- **Job:** carry a 2.5 m mast on the deck of a small vehicle, and let it be set down in the right place and taken off again.
- **Datum:** x forward from the chassis' rear face, y from the centre line.
- **Above:** a shell of 3 mm steel with outer faces at y ±115 and x 288. Its front is open between y ±92. Its back, at x −20, hangs down behind the chassis.
- **Below:** a flat 8 mm deck with M12 nuts underneath at x 45, 170 and 295, y ±140. Two upright 12 mm pins stand at (230, −140) and (110, 140).
- **Passage:** a drive motor stands up through the deck into the mast. It must be able to move forward and out, as far as x 300 between y ±80.
- **Load:** sideways, 700 N m, at which the vehicle would tip.
- **Room:** the deck is free to y ±170, and from x 10 to 338.
- **Number:** 120 a year.

The mast must be bolted outside its shell, because the motor fills the inside. That makes the foot a flat frame, laser-cut from 10 mm S235 and welded to the shell.

It measures 315 × 330 mm. At the sides and the front the opening runs 8 mm inside the shell's outer face, so these 3 mm walls stand on steel with 5 mm to spare for a weld. At the rear a 20 mm bar closes the frame, and no wall stands on it. Between y ±84 the opening runs on to x 305, which lets the motor come forward. A 30 mm bar still closes the frame in front.

Sideways, 700 N m over bolt rows 280 apart pulls one row with 2,500 N. The bolts stand 25 mm from the wall, so the plate bends with 2,500 × 25 / 5,250 = 12 MPa over its length.

The bolt holes are 13.5 mm. The pin holes are 13 mm and so locate the mast within 0.5 mm before any bolt goes in. Outer corners have 12 mm radii.

The model, in build123d:

```python
"""Mast foot. z is up from the floor, and the foot lies on the deck at z 190."""

from build123d import *

LEFT = (0, 1, 0)
RIGHT = (0, -1, 0)
UP = (0, 0, 1)
SIDES = ((-1, RIGHT), (1, LEFT))
CUT = Mode.SUBTRACT
PLATE_T = 10
CLEAR = {3: 3.4, 4: 4.5, 5: 5.5, 6: 6.6, 8: 9, 10: 11, 12: 13.5, 16: 17.5}
DECK_Z = 190
MAST_FRONT = 288
MAST_HALF = 115
MAST_FOOT = DECK_Z + PLATE_T
SERVICE_HALF = 92
MAST_FOOT_X, MAST_FOOT_HALF, MAST_BOLT_Y, MAST_PIN_HOLE = (20, 335), 165, 140, 13
OVER = Rot(180, 0, 0)
MAST_PINS = [Pos(x, s * MAST_BOLT_Y, DECK_Z) for x, (s, _) in zip((230, 110), SIDES)]
MAST_BOLTS = [Pos(x, s * MAST_BOLT_Y, MAST_FOOT) for s, _ in SIDES for x in (45, 170, 295)]


def outline(plane, *corners):
    """A closed sketch through corners (u, v), or (u, v, radius) where one is rounded."""
    with BuildSketch(plane) as sketch:
        with BuildLine():
            Polyline(*[corner[:2] for corner in corners], close=True)
        make_face()
        for u, v, radius in (corner for corner in corners if len(corner) > 2):
            fillet(sketch.vertices().sort_by_distance((u, v))[0], radius)
    return sketch.sketch


def holes(d, places, depth=30):
    """A hole from each place, the way that a screw goes in."""
    with Locations(*places):
        Cylinder(d / 2, depth, align=(Align.CENTER, Align.CENTER, Align.MAX), mode=CUT)


(x0, x1), y = MAST_FOOT_X, MAST_FOOT_HALF
with BuildPart() as foot:
    extrude(outline(Plane.XY.offset(DECK_Z), (x0, -y, 12), (x1, -y, 12), (x1, y, 12), (x0, y, 12)), PLATE_T, dir=UP)
    extrude(outline(Plane.XY.offset(DECK_Z), (x0 + 20, 8 - MAST_HALF, 10), (MAST_FRONT - 8, 8 - MAST_HALF, 10), (MAST_FRONT - 8, -SERVICE_HALF + 8), (x1 - 30, -SERVICE_HALF + 8, 10),
                    (x1 - 30, SERVICE_HALF - 8, 10), (MAST_FRONT - 8, SERVICE_HALF - 8), (MAST_FRONT - 8, MAST_HALF - 8, 10), (x0 + 20, MAST_HALF - 8, 10)), PLATE_T, dir=UP, mode=CUT)
    holes(CLEAR[12], MAST_BOLTS)
    holes(MAST_PIN_HOLE, [pin * OVER for pin in MAST_PINS])

result = foot.part
```
